This carrier holds a 0.8 mm steel needle and slides 26.2 mm between parked and working height. Datum: the needle's bend z = 0, its axis x = y = 0; x outward, y rearward. The needle goes 40.5 mm down and, with R1.5, outward.

Guide, anodised aluminium, entered from above:
- slit y ±1.65, inner wall x = -1.7, open outward
- behind it a 2.1 mm slot at x = 5.1, whose end must stop the carrier; when working it lies at z = 3
- working vee, z -10.3 to -1.8: 45° flanks, x + y = 2.13

Spring pins, 1.6 mm, 2 to 3.5 N, press from the front: at x = 0, z = -6.3 when working; at x = 5.1, z = 14 when parked. They stand 0.5 mm into the carrier's way.

A sheet fork, y 7.5 to 8.7, with a 5 mm gap centred on z = 5, swings in sideways to hold the carrier. Up to 21 mm of needle gets wet with ethanol. 100 a year.

The piece must slide dry on aluminium and hold a glued needle. PA6 does both; acetal slides as well but bonds poorly. At 100 a year, and with a nose that fits its vee to 0.03 mm, I mill it.

The body is 3.2 mm thick in the 3.3 mm slit. Its nose is 3 mm wide, with rear edges bevelled 1 mm at 45 degrees to seat in the vee. It ends 30 mm above the needle's tip, well clear of the 21 mm that gets wet, so the glue stays dry.

The fillet between the nose's outer side and the bridge is only R0.5. It starts at the vee's top, z = -1.8, so the nose seats at working height. The R1.1 that I use at the shoe would start at z = -2.4, 0.6 mm below the vee's top, and overlap the outer flank there by 0.15 mm.

The needle lies in a 0.9 mm groove that follows its bend, which keeps it from turning. An outer shoe rises to z = 18, for the upper pin.

A rib 2 mm wide runs in the rear slot and stops on its end. From the rib a 4 mm high tappet reaches into the fork, with 0.5 mm above and below.

The ends and the shoe's heel have 0.5 mm lead-ins, which press the pins back as the carrier is pushed in.

The part in build123d (millimetres):

```python
"""Jet shuttle. The needle's axis is at x = 2.4, y = 78 here, and its bend at z = 0."""

from build123d import *

BACK = (0, 1, 0)
GUIDE_HALF = 10
NEEDLE_X = 2.4
NEEDLE_Y = 78
NEEDLE_D = 0.8
NEEDLE_R = 1.5
SHUTTLE_T, SHUTTLE_R, SHUTTLE_LEAD_IN, BRIDGE_Z, SHOE_TOP, NEEDLE_GROOVE = 3.2, 1.1, 0.5, (-1.3, 1.7), 18, 0.9
HEEL_RUN_OUT = 1.2  # the lead-in under the shoe ends in a cone of this radius, short of the nose
NOSE_W, NOSE_Z, NOSE_BEVEL = 3, -10.3, 1
NOSE_ROOT_R = 0.5  # the fillet under the bridge starts at the vee's top; a larger one keeps the nose from seating
RIB_X = 7.5
RIB_W = 2
RIB_BACK = 84.8
TAPPET_Z = (3, 7)
TAPPET_BACK = 86.6
SHUTTLE_Y = (NEEDLE_Y - SHUTTLE_T / 2, NEEDLE_Y + SHUTTLE_T / 2)


def flank(x):
    """Sketch plane at x: y, z. It extrudes to the right."""
    return Plane.YZ.offset(x)


def front(y):
    """Sketch plane at y: x, z. It extrudes to the front."""
    return Plane.XZ.offset(-y)


def aim(origin, way):
    """The place of a screw or tool that is driven that way."""
    return Plane(origin, z_dir=-Vector(way)).location


def outline(*corners, mode=Mode.ADD):
    """Adds a polygon to the sketch; a corner's third number is its radius."""
    face = Face(Wire.make_polygon([c[:2] for c in corners]))
    for x, y, radius in (c for c in corners if len(c) > 2):
        face = face.fillet_2d(radius, [face.vertices().sort_by_distance((x, y, 0))[0]])
    add(face if face.normal_at().Z > 0 else -face, mode=mode)


def about(middle, size):
    return middle - size / 2, middle + size / 2


def size(limits):
    return limits[1] - limits[0]


def spun(*profile):
    """A body of revolution about z, from (radius, z) corners."""
    return Solid.revolve(Face(Wire.make_polygon([(r, 0, z) for r, z in profile])), 360, Axis.Z)


def sink(points, way, *profile, mode=Mode.SUBTRACT):
    """Cuts a round form at each point, from (diameter, depth) steps."""
    tool = spun((0, -profile[0][1]), *((d / 2, -depth) for d, depth in profile if d), (0, -profile[-1][1]))
    add([tool.moved(aim(p, way)) for p in points], mode=mode)


side = 1
bevelled = True

(inner, outer), shoe, (under, over) = about(NEEDLE_X, NOSE_W), RIB_X - RIB_W / 2, BRIDGE_Z
face, back, half, lead = *SHUTTLE_Y, NEEDLE_GROOVE / 2, SHUTTLE_LEAD_IN
with BuildPart() as slider:
    with BuildSketch(front(back)):
        outline((inner, over), (inner, NOSE_Z + NOSE_W / 2), (outer, NOSE_Z + NOSE_W / 2), (outer, under, NOSE_ROOT_R), (GUIDE_HALF, under), (GUIDE_HALF, SHOE_TOP), (shoe, SHOE_TOP), (shoe, over, SHUTTLE_R))
        with Locations((NEEDLE_X, NOSE_Z + NOSE_W / 2)):
            Circle(NOSE_W / 2)
    extrude(amount=SHUTTLE_T)
    if bevelled:
        chamfer([e for e in slider.edges().group_by(Axis.Y)[-1] if e.center().Z < under + 0.01], NOSE_BEVEL)
        with BuildSketch(flank(0)):  # both ends ride under the plungers' pins
            for z, way in ((NOSE_Z, 1), (SHOE_TOP, -1)):
                outline((face, z), (face + lead, z), (face, z + way * lead))
        extrude(amount=GUIDE_HALF, mode=Mode.SUBTRACT)
        with BuildSketch(flank(shoe)):  # the shoe's heel rides under the upper pin as a fresh shuttle is pushed in
            outline((face, under), (face + lead, under), (face, under + lead))
        extrude(amount=GUIDE_HALF - shoe, mode=Mode.SUBTRACT)
        sink([(shoe, face, under + lead - HEEL_RUN_OUT)], BACK, (2 * HEEL_RUN_OUT, 0), (0, HEEL_RUN_OUT))
        with BuildSketch(front(NEEDLE_Y + NEEDLE_D / 2)):
            outline((NEEDLE_X - half, NOSE_Z), (NEEDLE_X - half, half, NEEDLE_R + half), (GUIDE_HALF, half), (GUIDE_HALF, -half), (NEEDLE_X + half, -half, NEEDLE_R - half), (NEEDLE_X + half, NOSE_Z))
        extrude(amount=SHUTTLE_T, mode=Mode.SUBTRACT)
    for heights, y in (((TAPPET_Z[0], SHOE_TOP - 1), RIB_BACK), (TAPPET_Z, TAPPET_BACK)):
        with BuildSketch(front(y)):
            with Locations((RIB_X, sum(heights) / 2)):
                SlotOverall(size(heights), RIB_W, rotation=90)
        extrude(amount=y - back)
    if side < 0:
        mirror(about=Plane.YZ, mode=Mode.REPLACE)

result = slider.part
```
